A fork carriage runs in its mast on four rollers. Two upright plates, fixed to the back of the fork plate, carry them. Origin: rear face (x = 0, rearward positive) and lower edge (z = 0) of the fork plate, which is 407 high.

- Roller studs with 24 mm spigots at x = 114, z = 45 and 475. The roller's mid-plane is 21 outside the plate's face.
- Each roller presses fore or aft with up to 12.5 kN.
- Fork hooks slide past sideways. They reach x = 18, between z = −30 and 13 and between z = 394 and 445.
- A cross-plate joins the two at x = 135 to 145, z = 165 to 315.
- A lug for the lift chain is welded to each plate's inner face at x = 68 to 135, z = 205 to 230, and pulls up with 7.2 kN.
- Mast ties pass at x = 175. At full lift a lug comes down to z = 547.
- 400 a year.

The outline is drawn round the fork hooks. The plate is welded to the fork plate only between z = 25 and 380, 12 and 14 mm clear of them. Above and below that it steps back to x = 24, which leaves 6 mm behind the hooks, so the forks can slide past.

From there it widens to x = 155, taking in both rollers and the cross-plate and keeping 20 mm to the mast ties. The top ends at 525, 22 below the lug, and its front corner slopes away where no load runs.

The upper roller stands 95 mm above the weld and 33.5 mm to the side of the plate's middle, so it bends and twists the arm. At 25 mm thickness and 131 mm width, 1.19 kN m of bending gives 17 MPa and 419 N m of twist about 17 MPa. S355 plate is laser-cut, and the two 24.2 mm spigot holes are drilled to place the studs for welding.

CAD program (OpenSCAD, mm):

```openscad
// Roller plate. Here the fork plate's rear face lies at x = -60 and its lower edge at z = 125; y = 0 is the middle of the thickness.

$fn = 96;

SLAB = 25;
EDGE_BREAK = 0.3;  // pieces too long to tumble have the cut edges that a hand meets brushed round; drawn as a chamfer
RAIL_DEPTH = 122;
INNER_X = -7;
INNER_TRACK_X = INNER_X + RAIL_DEPTH / 2;
CARRIAGE_ROLLER_ZS = [170, 600];
SPIGOT_HOLE = 24.2;
CARRIAGE_X = -85;
CARRIAGE_Z = [125, 532];
CARRIAGE_BACK = CARRIAGE_X + SLAB;
ROLLER_PLATE_TOP = 650;
ROLLER_PLATE_X = 95;
HOOK_X = -42;
HOOK_Z = [95, 570];

eps = 0.1;

clear = HOOK_X + 6;
z0 = CARRIAGE_Z[0];
z1 = CARRIAGE_Z[1];

corners = [
    [CARRIAGE_BACK, z0 + 25],
    [clear, z0 + 25, 5],
    [clear, z0 - 5, 10],
    [ROLLER_PLATE_X, z0 - 5, 20],
    [ROLLER_PLATE_X, ROLLER_PLATE_TOP, 10],
    [28, ROLLER_PLATE_TOP, 30],
    [clear, HOOK_Z[1], 10],
    [clear, z1 - 27, 5],
    [CARRIAGE_BACK, z1 - 27]
];

function xy(p) = [p[0], p[1]];
function unit(v) = v / norm(v);

// A closed counter-clockwise outline, moved inwards by inset; a third number rounds that corner.
function outline(corners, inset = 0) = [
    for (k = [0 : len(corners) - 1])
        let (
            n = len(corners),
            here = xy(corners[k]),
            a = unit(xy(corners[(k + n - 1) % n]) - here),
            b = unit(xy(corners[(k + 1) % n]) - here),
            half = acos(a * b) / 2,
            inward = unit(a + b),
            side = sign(a[1] * b[0] - a[0] * b[1]),  // 1 at an outer corner, -1 at an inner one
            tip = here + inward * side * inset / sin(half),
            rounded = len(corners[k]) > 2,
            r = rounded ? corners[k][2] - side * inset : 0,
            centre = tip + inward * r / sin(half),
            middle = atan2(-inward[1], -inward[0]),
            steps = rounded ? ceil($fn * (180 - 2 * half) / 360) : 0
        )
        for (i = [0 : steps])
            let (t = rounded ? middle + side * (90 - half) * (2 * i / steps - 1) : 0)
            rounded ? centre + r * [cos(t), sin(t)] : tip
];

// A sheet t thick, with the outline chamfered on both of its faces.
module sheet(corners, t, size) {
    levels = [[-t / 2, size], [-t / 2 + size, 0], [t / 2 - size, 0], [t / 2, size]];
    n = len(outline(corners));
    top = len(levels) - 1;
    points = [for (level = levels) for (p = outline(corners, level[1])) [p[0], p[1], level[0]]];
    sides = [
        for (k = [0 : top - 1], i = [0 : n - 1])
            let (j = (i + 1) % n, low = k * n, high = low + n)
            each [[low + i, high + i, high + j], [low + i, high + j, low + j]]
    ];
    polyhedron(
        points = points,
        faces = concat(
            [[for (i = [0 : n - 1]) i]],
            [[for (i = [n - 1 : -1 : 0]) top * n + i]],
            sides
        )
    );
}

rotate([90, 0, 0])
    difference() {
        sheet(corners, SLAB, EDGE_BREAK);
        for (z = CARRIAGE_ROLLER_ZS)
            translate([INNER_TRACK_X, z, 0])
                cylinder(d = SPIGOT_HOLE, h = SLAB + 2 * eps, center = true);
    }
```
